A two-wheeled powered chair needs a guard over each wheel, to keep spray and clothing off the tyre.

All sizes are from the axle's centre line and the flat vertical side of the frame.
- Frame: two M5 threads, 47 mm ahead of and behind the axle, 16.5 mm above it.
- Seat upright: a 4.5 mm hole 20 mm behind the axle and 90.5 mm above it, in a face 8 mm inboard of the frame's side.
- Axle: 20 mm in diameter, coming straight out of the frame.
- Tyre: 355 mm in diameter, 64 mm wide, its middle 56 mm outboard.
- Hub and valve, which turn with the tyre: the hub's end, 37 mm in diameter, comes to 18.5 mm from the frame's side. The valve's tip circles 114.5 mm from the axle's centre line, 20 mm from the frame's side.
- A 10 N sideways push at the top must not bring the guard onto the tyre.
- Outdoor use, sun and rain.
- 3,000 a year, half for each side of the chair; one tool should serve both.

At 3,000 a year one injection mould pays, provided left and right are the same part. So the guard is symmetrical: it has two tie bosses, 20 mm either side of the axle, and only the rear one is used. ASA stands the sun.

The arch has a 2.5 mm wall and clears the top of the tyre by about 20 mm. It reaches 62 mm outboard, just past the tyre's middle. A web runs down to the two frame screws, with a notch over the axle.

That flat web is the soft spot when the arch is pushed sideways. Six ribs fan up it on the wheel's side, where the tyre leaves room. They end 13 mm from the frame, and the tyre's flank starts at 24 mm, so 11 mm stay free there. The valve passes at 20 mm and the hub's end at 18.5 mm, which leaves 7 mm and 5.5 mm. I expect about 3 mm of movement under 10 N, to be tested. Everything opens outward, so the mould needs no slides.

The part in build123d (millimetres):

```python
"""Fender."""

import math
from build123d import *

Z = Vector(0, 0, 1)
SIDES = (-1, 1)  # both ways along the chair from the axle
CLEAR = {3: 3.4, 4: 4.5, 5: 5.5, 6: 6.6, 8: 9}  # clearance holes for metric screws
TYRE_D = 355
AXLE_Z = TYRE_D / 2
AXLE_D = 20
SADDLE = 3  # both axles lie so deep in round seats, which are milled in one line
FRAME_UNDER = AXLE_Z + AXLE_D / 2 - SADDLE
FENDER_R, FENDER_CENTRE_Z, FENDER_W, FENDER_WALL = 232, 146, 62, 2.5
FENDER_SCREW_X, FENDER_SCREW_Z = 47, 194
FENDER_TIE_X, FENDER_TIE_Z = 20, 268  # the rear one of two holes ties it to the upright
FENDER_RIBS, FENDER_RIB_T, FENDER_RIB_H = (-36, -22, -9, 9, 22, 36), 1.5, 13  # they fan out on the wheel's side


def tan(degrees):
    return math.tan(math.radians(degrees))


def anticlockwise(corners):
    area = sum(a[0] * b[1] - b[0] * a[1] for a, b in zip(corners, corners[1:] + corners[:1]))
    return corners if area > 0 else corners[::-1]


def inset(corners, by):
    """The corners (x, y) or (x, y, radius) of the outline that runs so far inside this one."""
    corners, out = anticlockwise(list(corners)), []
    for before, c, after in zip(corners[-1:] + corners, corners, corners[1:] + corners[:1]):
        a, b = (Vector(c[:2]) - Vector(before[:2])).normalized(), (Vector(after[:2]) - Vector(c[:2])).normalized()
        p = Vector(c[:2]) + Z.cross(a + b) * (by / (1 + a.dot(b)))
        out.append((p.X, p.Y, *[max(r - math.copysign(1, a.cross(b).Z) * by, 0.5) for r in c[2:]]))
    return out


def outline(*corners):
    """A sketch through the corners (x, y) or (x, y, radius)."""
    corners = anticlockwise(list(corners))
    with BuildSketch() as sketch:
        Polygon(*[c[:2] for c in corners], align=None)
        for c in corners:
            if len(c) > 2:
                fillet(sketch.vertices().sort_by_distance((c[0], c[1], 0))[0], c[2])
    return sketch.sketch


def oblong(x0, x1, y0, y1, *radius):
    return [(x0, y0, *radius), (x1, y0, *radius), (x1, y1, *radius), (x0, y1, *radius)]


def level(z):
    return Plane.XY.offset(z)


def side(y):
    """The plane at y whose sketches read (x, z); it faces -y."""
    return Plane.XZ.offset(-y)


def prism(plane, corners, amount, taper=0):
    with BuildPart() as part:
        extrude(plane * outline(*corners), amount, taper=taper)
    return part.part


def turned(*profile):
    """The solid that the profile (radius, z) sweeps about z."""
    with BuildPart() as part:
        revolve(Plane.XZ * outline(*profile), Axis.Z)
    return part.part


def rod(at, way, d, length, taper=0):
    plane = Plane(at, z_dir=way)
    return Solid.make_cone(d / 2, d / 2 - length * tan(taper), length, plane) if taper else Solid.make_cylinder(d / 2, length, plane)


def fender_body(less):
    """The fender's own origin is the centre of its arch, on the face that is screwed to the frame; y runs up and z outward.
    The axle's centre is at y = 31.5, and the constants that end in _Z count from the floor."""
    far = FENDER_W + 10 + less
    profile = [(-20, far), (-20, 0), (132, 0, 6), (138, 3, 6), (163, 4, 6), (168, 7, 6), (202, 12, 40), (FENDER_R - 2, 38, 30), (FENDER_R + 1, far)]
    return turned((0, far), (0, less), *[c for c in inset(profile, less) if c[0] > 0 and c[1] < far - less - 1], (FENDER_R + 1 - less, far))


def fender_trim():
    """What is kept of that bowl: the arch, a web down to the frame, and an outer edge that draws in toward the tips."""
    foot = FRAME_UNDER + 2 - FENDER_CENTRE_Z
    half = [(57, foot, 4), (60, 76, 22), (84, 88), (240, 186), (240, 260)]
    with BuildPart() as trim:
        extrude(level(-5) * outline(*half, *[(-c[0], *c[1:]) for c in half[::-1]]), FENDER_W + 20)
        extrude(side(300) * outline((-250, -10), (250, -10), (250, 4), (150, FENDER_W - 6, 90), (0, FENDER_W + 0.5, 500), (-150, FENDER_W - 6, 90), (-250, 4)), 300, mode=Mode.INTERSECT)
    return trim.part


ties = [(s * FENDER_TIE_X, FENDER_TIE_Z - FENDER_CENTRE_Z) for s in SIDES]
rib = prism(level(1), oblong(-FENDER_RIB_T / 2, FENDER_RIB_T / 2, 30, FENDER_R), FENDER_RIB_H - 1, 0.6)
room = fender_body(FENDER_WALL) - [*[rib.rotate(Axis.Z, angle) for angle in FENDER_RIBS], *[rod((x, y, 1), Z, 8.4, FENDER_RIB_H - 1, 0.6) for x, y in ties]]
with BuildPart() as fender:
    add(fender_body(0))
    add(room, mode=Mode.SUBTRACT)
    add(fender_trim(), mode=Mode.INTERSECT)
    add([rod((s * FENDER_SCREW_X, FENDER_SCREW_Z - FENDER_CENTRE_Z, 0), Z, CLEAR[5], 5) for s in SIDES], mode=Mode.SUBTRACT)
    add([rod((x, y, FENDER_RIB_H), -Z, 3.5, FENDER_RIB_H, 0.6) for x, y in ties], mode=Mode.SUBTRACT)
    add(rod((0, AXLE_Z - FENDER_CENTRE_Z, FENDER_WALL), -Z, AXLE_D + 4, FENDER_WALL), mode=Mode.SUBTRACT)  # a notch for the axle

result = fender.part
```
